Behind the tail of a small drone lies a straight receiver antenna, 156 mm long, which must be held level and crosswise and survive rough landings.

- Two posts, 4 mm thick and 12 mm apart, rise from the base plate. Datum: midway between them on the plate.
- The antenna's axis is 22 mm behind the datum and 0.6 mm above the plate's surface.
- It is 3.4 mm thick where it is to be held, 17 mm to each side of the middle. Beyond that its arms are bendable wire, 1.6 mm thick, with end caps 3.3 mm thick.
- Its 1.1 mm lead runs forward from the middle, between the posts.
- The plate ends 3.7 mm behind the posts; the ground is 6 mm below its surface.
- The antenna weighs 3.4 g. No tools for fitting; 3,000 a year.

I make an A-frame in TPU: two sleeves on the posts, a bar between them, and two legs that spread back to an eye each. In a rough landing the legs bend and spring back.

The eyes are closed, so the antenna can't jump out. Soft legs and bendable arms make that possible. With one arm pushed through, the other's tip lies some 94 mm from the first eye, far beyond the second at 34 mm, so that arm is bent back and threaded from within while the legs spread. Each eye has a 3.25 mm bore that stretches on to the 3.4 mm antenna. It is 7.6 mm across flats, so it hangs 3.2 mm below the plate's surface and stays 2.8 mm off the ground.

The sleeves' 3.85 mm bores grip the posts. The legs are 2.8 mm wide and 4.4 mm high, stiffer against sagging than sideways. A groove 2 mm wide and deep in the bar guides the lead.

It is moulded, with the parting at the height of the eyes and a side pin for each.

The part in CadQuery (millimetres):

```python
"""Dipole holder. An A-frame on the rear posts; its legs spread while the T antenna's arms are threaded through their closed eyes.

The origin lies 42 mm ahead of the brief's datum, level with the plate's surface; y points to the rear and z up.
DECK_Z and DIPOLE_Z are heights above the ground.
"""

import math

import cadquery as cq

CAP_H = 2
PLATE_T = 4
PLATE_Z = CAP_H  # the base plate stands on screw heads 2 mm high
DECK_Z = PLATE_Z + PLATE_T
TAIL_POST = (6, 42)
SLEEVE_D = 6.6
BORE_LEAD = 0.3
DIPOLE_Y = 64
DIPOLE_Z = 6.6
EYE_X, EYE_T, EYE_R, FORK_W, FORK_H = 17, 2.6, 3.8, 2.8, 4.4
SLEEVE_BORE = 3.85
EYE_BORE = 3.25
COAX_WAY = 2
ON_FLOOR = (True, True, False)
UPWARD = (0, 0, -1)  # a screw or hole that enters from below

(post_x, post_y), eye = TAIL_POST, DIPOLE_Z - DECK_Z

holder = (
    cq.Workplane("XY")
    .pushPoints([(post_x, post_y), (-post_x, post_y)])
    .circle(SLEEVE_D / 2)
    .extrude(FORK_H)
)
holder = holder.union(
    cq.Workplane("XY").center(0, post_y + 1).rect(2 * post_x, FORK_W).extrude(FORK_H)
)

for side in (1, -1):
    root = cq.Vector(side * (post_x + 1.5), post_y)
    tip = cq.Vector(side * (EYE_X - 0.2), DIPOLE_Y - EYE_R + 0.3)
    middle, leg = (root + tip) / 2, tip - root
    holder = holder.union(
        cq.Workplane("XY")
        .center(middle.x, middle.y)
        .slot2D(leg.Length + FORK_W, FORK_W, math.degrees(math.atan2(leg.y, leg.x)))
        .extrude(FORK_H)
    )

for x in (EYE_X, -EYE_X):
    holder = holder.union(
        cq.Workplane("YZ", origin=(x, DIPOLE_Y, eye))
        .polygon(6, 2 * EYE_R / math.cos(math.pi / 6))
        .circle(EYE_BORE / 2)
        .extrude(EYE_T / 2, both=True)
    )

underside = cq.Plane(origin=(0, post_y, 0), xDir=(1, 0, 0), normal=UPWARD)
holder = (
    holder.copyWorkplane(cq.Workplane(underside))
    .pushPoints([(post_x, 0), (-post_x, 0)])
    .cskHole(SLEEVE_BORE, SLEEVE_BORE + 2 * BORE_LEAD, 90)
)

holder = holder.cut(
    cq.Workplane("XY", origin=(0, post_y + 1, FORK_H - COAX_WAY))
    .box(COAX_WAY, SLEEVE_D, FORK_H, centered=ON_FLOOR)
)

result = holder
```
